Please design the travelling nut for a miniature slider. Datum: the axis of its stainless lead screw, M2 x 0.25. A fixed steel rod of 1.5 mm runs parallel, 2.9 mm to one side, and has to keep the nut from turning. At assembly the nut is put on the rod from the side, then the screw is turned into it. The customer's carriage grips the nut with a sprung fork made for a flat plate 1 to 1.5 mm thick. The thrust is 0.29 N, with 3 N in a crash against the end stops. The frame's floor is 2.4 mm below the axis. Rocking on the rod may shift the carriage by no more than 0.005 mm. Light grease, indoors, 500,000 a year.

The carriage wants a plate, so the nut is one: 1.2 mm brass strip, blanked to 5.7 × 4.2 mm. Brass runs well on a stainless screw. The thickness holds 4.8 turns of thread, and 3 N shears them at under 1 MPa. The lower edge clears the floor by 0.3 mm.

An open fork slips on the rod sideways, as a hole could not. It is 1.7 mm wide, so the nut can rock by 0.2 mm at 2.9 mm from the axis; on a 0.25 mm pitch that is 0.003 mm of travel. Its bottom stays 0.25 mm off the rod, which allows for error in the distance between rod and screw.

That leaves 0.9 mm of brass between fork and thread, and there is 0.5 mm on the thread's other side. A punch would bulge such thin walls, so the thread's hole is drilled, then tapped. A 0.1 mm chamfer on one face leads the screw in.

The part in CadQuery (millimetres):

```python
"""Nut."""

import cadquery as cq

ROD_Y = 2.9  # guide rod, beside the screw
LEAD_IN = 0.1
THREAD_D = 2
ROD_D = 1.5
NUT_T, NUT_H, NUT_NEAR, NUT_FAR = 1.2, 4.2, -1.5, 4.2  # 4.8 turns of thread, under 1 MPa in shear at stall
NUT_R, PRONG_R = 0.3, 0.5
FORK_PLAY, FORK_ROOM = 0.2, 0.25  # across the rod, and behind it


def nut_outline():
    """The nut's plate with its fork; the thread is at the origin and the rod along +x."""
    top, gap = NUT_H / 2, (ROD_D + FORK_PLAY) / 2
    half = [(NUT_NEAR, top, NUT_R), (NUT_FAR, top, PRONG_R), (NUT_FAR, gap, NUT_R), (ROD_Y - ROD_D / 2 - FORK_ROOM, gap, ROD_D / 2)]
    return [(x, -y, r) for x, y, r in half] + half[::-1]


nut = (
    cq.Workplane("XY")
    .polyline([c[:2] for c in nut_outline()])
    .close()
    .moveTo(0, 0)
    .circle(THREAD_D / 2)
    .extrude(NUT_T)
    .faces("<Z")
    .edges("%CIRCLE")
    .chamfer(LEAD_IN)
)
for x, y, radius in nut_outline():
    nut = nut.edges(cq.selectors.NearestToPointSelector((x, y, NUT_T / 2))).fillet(radius)

result = nut
```
